- The fixed core of a brushless outrunner motor on a quadcopter's arm. It carries the wound stator and both bearings.
- Datum: the arm's top face, on the motor's axis.
- Arm: four M3 screws on a 19 mm circle come from below and reach 3 mm above the face. An 8 mm hole on the axis leaves room for the end of the shaft.
- Stator: bore 14 mm, from 5 to 12 mm up. Its coils hang down to 3.8 mm.
- Bearings: two of 4 x 12 x 4 mm, from 2 to 6 mm and from 9.5 to 13.5 mm up. The rotor turns just above the upper one.
- Three motor leads, 2.8 mm thick and 2.9 mm apart, leave sideways along the arm from 11 mm off the axis.
- Loads: 25 N of thrust upward, which enters through the lower bearing, and 0.3 N m of torque.
- Dusty air, up to 21,500 rpm.
- Needed: 200,000 a year.

Everything here centres on one axis, so the base is turned from aluminium 7075-T6, then milled and anodised.

- **Tube:** 13.96 mm outside, which leaves 0.04 mm for glue in the stator. A ledge of 15.6 mm sets the stator's height. At 0.3 N m the glue sees 43 N over some 300 mm², about 0.14 MPa.
- **Bearing seats:** 11.99 mm, a press fit of 0.01 mm. The wall round the upper one is about 1 mm.
- **Shoulder:** a bore of 10.4 mm between the seats bears on the outer rings only. The lower bearing pushes up against it, so thrust doesn't rely on the press fit.
- **Foot:** 3 mm thick, which uses all of the screws' reach and stays 0.8 mm below the coils.
- **Lugs:** four scallops are milled from the foot, leaving a lug at each screw. They save mass, and the leads leave through one of them.

CAD program (CadQuery, mm):

```python
"""Motor base."""

import cadquery as cq

MOTOR_PCD = 19
FOOT_T, FOOT_LOBE_R, FOOT_HUB_R = 3, 3, 8.5
STATOR_BORE, GLUE_PLAY, TUBE_TOP, LEDGE_D, SHOULDER_D = 14, 0.04, 13.5, 15.6, 10.4
TUBE_D = STATOR_BORE - GLUE_PLAY
BEARING_D = 12
BEARING_W = 4
BEARING_Z = (2, TUBE_TOP - BEARING_W)
STATOR_Z = 5
BEARING_PRESS = 0.01
SEAT_BORE = BEARING_D - BEARING_PRESS
LEAD_IN = 0.3


def turned(profile):
    """The half section (radius, z) of a round piece."""
    return cq.Workplane("XZ").polyline(profile).close()


def base_profile():
    """Half section of the motor base as turned."""
    seat, shoulder, tube, foot = SEAT_BORE / 2, SHOULDER_D / 2, TUBE_D / 2, MOTOR_PCD / 2 + FOOT_LOBE_R
    low, high = BEARING_Z[0] + BEARING_W, BEARING_Z[1]
    return [(seat + LEAD_IN, 0), (foot, 0), (foot, FOOT_T), (LEDGE_D / 2, FOOT_T), (LEDGE_D / 2, STATOR_Z), (tube, STATOR_Z), (tube, TUBE_TOP - LEAD_IN), (tube - LEAD_IN, TUBE_TOP),
            (seat + LEAD_IN, TUBE_TOP), (seat, TUBE_TOP - LEAD_IN), (seat, high), (shoulder, high), (shoulder, low), (seat, low), (seat, LEAD_IN)]


def foot_scallops():
    """What is milled from the foot between its four lugs; the leads leave through one of them."""
    return cq.Workplane("XY").polarArray(FOOT_HUB_R + 5.5, 0, 360, 4).circle(5.5)


base = turned(base_profile()).revolve(360, (0, 0, 0), (0, 1, 0))
base = base.cut(foot_scallops().extrude(FOOT_T))
base = base.cut(cq.Workplane("XY").polarArray(MOTOR_PCD / 2, 45, 360, 4).circle(1.5).extrude(FOOT_T))

result = base
```
